Between the two halves of a brace shoe's upper there is an open throat over the instep. Something soft must close it, so that the straps above don't press on the foot.

Measured from the ankle axis, toward the toe: the throat begins at about 71 mm, where it is 23 mm wide. It is 41 mm wide at 165 mm and 45 mm at the open toe, at about 188 mm. Behind 71 mm lies the shoe's opening. The halves are 1.5 mm thick and lie on top of your part. Its surface follows the instep, which falls from 37 mm above the ankle axis at 71 mm to 5 mm below it at 165 mm. One long edge is sewn to the inner half; the other stays loose, so that the foot can enter. Two straps 28 mm wide cross it, one from about 71 to 96 mm and one from 142 to 170 mm, drawn by hand with about 50 N.

The wearer may not feel pressure well, so neither long edge may end up in the open throat. Sweat; 120 a year.

Neither long edge may lie in the throat, so the width follows from its widest place. At 60 mm, measured straight across, the tongue reaches about 19 mm under each half at the throat's top, and still over 8 mm at the toe end, where the throat is 43 mm wide. The leather also runs down both sides of the instep, so the flat blank is wider and tapers: about 80 mm at the top and 64 mm at the toe end.

It is 136 mm long and runs from about 51 to 176 mm ahead of the ankle, so that it stands out 20 mm above the throat and ends past the front strap, which reaches to 170 mm. A tongue of 124 mm would end at 164 mm, and the strap's last 6 mm would cross the open throat with nothing soft under them.

The leather is 2 mm thick, more than the halves, because here it bridges an open gap and must spread a strap's pull over the instep. It is formed on the same last as the upper, 1.5 mm below the upper's outer face. It therefore lies against the halves' inside without a fold, and its free edge stays down as the foot slides in.

The part in CadQuery (millimetres):

```python
"""Tongue.

The origin lies on the ankle axis, in the shoe's middle plane. x runs toward the toe, but 26 degrees downward;
turn the part by -26 degrees about z to set it on the shoe.
"""

import math
import cadquery as cq

TONGUE_T = 2
UPPER_T = 1.5
HEEL_Y, HEEL_ROUND, LAST_FULLNESS = -78, 34, (2.6, 5)
LAST = [(-50, 37, HEEL_Y, 78, -48), (0, 38, HEEL_Y, 72, -48), (62, 41, HEEL_Y, 42, -50), (102, 45, -84, 21, -57), (140, 47, -88, 2, -62), (168, 45, -83, -6, -59), (202, 40, -65, -13, -47)]
TONGUE_TILT, TONGUE_XS, TONGUE_W, TONGUE_FLOOR = -26, (26, 162), 60, 34  # the toe end lies past the front strap


def section(x, y0, y1, z0, z1, n, mid):
    """The outline across X at x, widest at height mid; n says how full it is above and below."""
    y, half, edges = (y0 + y1) / 2, (y1 - y0) / 2, []
    for high, power in zip((z1 - mid, z0 - mid), n):
        turns = [k * math.pi / 400 for k in range(401)]
        rise = [abs(math.sin(t)) ** (2 / power) if 0 < k < 400 else 0 for k, t in enumerate(turns)]
        fine = [cq.Vector(x, y + half * math.copysign(abs(math.cos(t)) ** (2 / power), math.cos(t)), mid + high * r) for t, r in zip(turns, rise)]
        run = [0]
        for a, b in zip(fine, fine[1:]):
            run.append(run[-1] + (b - a).Length)
        points = [fine[0]]
        for k in range(1, 12):
            s = run[-1] * k / 12
            i = sum(r <= s for r in run) - 1
            points.append(fine[i] + (fine[i + 1] - fine[i]) * ((s - run[i]) / (run[i + 1] - run[i])))
        points.append(fine[-1])
        ways = [cq.Vector(0, 0, way * high).normalized() * (run[-1] / 12) for way in (1, -1)]
        edges.append(cq.Edge.makeSpline(points, tangents=ways, parameters=list(range(13)), scale=False))
    return cq.Wire.assembleEdges(edges)


def even(rows, count=36):
    """Rows at even steps, on curves that pass through the given ones and never overshoot them."""
    steps = [math.hypot(b[0] - a[0], max(abs(v - u) for u, v in zip(a[1:4], b[1:4]))) for a, b in zip(rows, rows[1:])]
    rates = [[(v - u) / h for u, v in zip(a, b)] for a, b, h in zip(rows, rows[1:], steps)]
    slopes = [rates[0], *([2 * p * q / (p + q) if p * q > 0 else 0 for p, q in zip(a, b)] for a, b in zip(rates, rates[1:])), rates[-1]]
    out = []
    for i in range(count):
        s, k = i * sum(steps) / (count - 1), 0
        while k < len(steps) - 1 and s > steps[k]:
            s, k = s - steps[k], k + 1
        t, h = s / steps[k], steps[k]
        out.append([(1 + 2 * t) * (1 - t) ** 2 * a + t * (1 - t) ** 2 * h * p + t * t * (3 - 2 * t) * b + t * t * (t - 1) * h * q for a, b, p, q in zip(rows[k], rows[k + 1], slopes[k], slopes[k + 1])])
    return out


def last_rows(wall):
    """The last, so far inside the upper's outer face, with its heel rounded."""
    x, half, low, high, mid = LAST[0]
    heel = [(x + HEEL_ROUND * (0.7 + 0.3 * f - 0.7 * math.sqrt(1 - f * f)), half * f, mid + (low - mid) * (1 - (1 - f) ** 3 * 0.6), high, mid) for f in (0.18, 0.3, 0.45, 0.6, 0.75, 0.87, 0.95, 1)]
    rows, out = even(heel + LAST[1:]), []
    for k, (x, half, low, high, mid) in enumerate(rows):
        a, b = rows[max(k - 1, 0)], rows[min(k + 1, len(rows) - 1)]
        lean = math.atan2(b[1] - a[1], b[0] - a[0])
        thin = [math.hypot(1, (b[i] - a[i]) / (b[0] - a[0])) if x > 0 else math.cos(lean) for i in (2, 3)]
        out.append((x + wall * math.sin(lean), half - wall * math.cos(lean), low + wall * thin[0], high - wall * thin[1], mid))
    return out


def last(wall, tilt=0):
    """The last, seen from a piece that is tilted on the shoe."""
    place = cq.Location((0, 0, 0), (0, 0, 1), -tilt) * cq.Location((0, 0, 0), (1, 0, 0), -90)
    wires = [section(x, -half, half, low, high, LAST_FULLNESS, mid).moved(place) for x, half, low, high, mid in last_rows(wall)]
    return cq.Workplane(obj=cq.Solid.makeLoft(wires))


result = (
    cq.Workplane("XY", origin=(TONGUE_XS[0], TONGUE_FLOOR, 0))
    .box(TONGUE_XS[1] - TONGUE_XS[0], 60, TONGUE_W, centered=(False, False, True))
    .intersect(last(UPPER_T, TONGUE_TILT))
    .cut(last(UPPER_T + TONGUE_T, TONGUE_TILT))
)
```
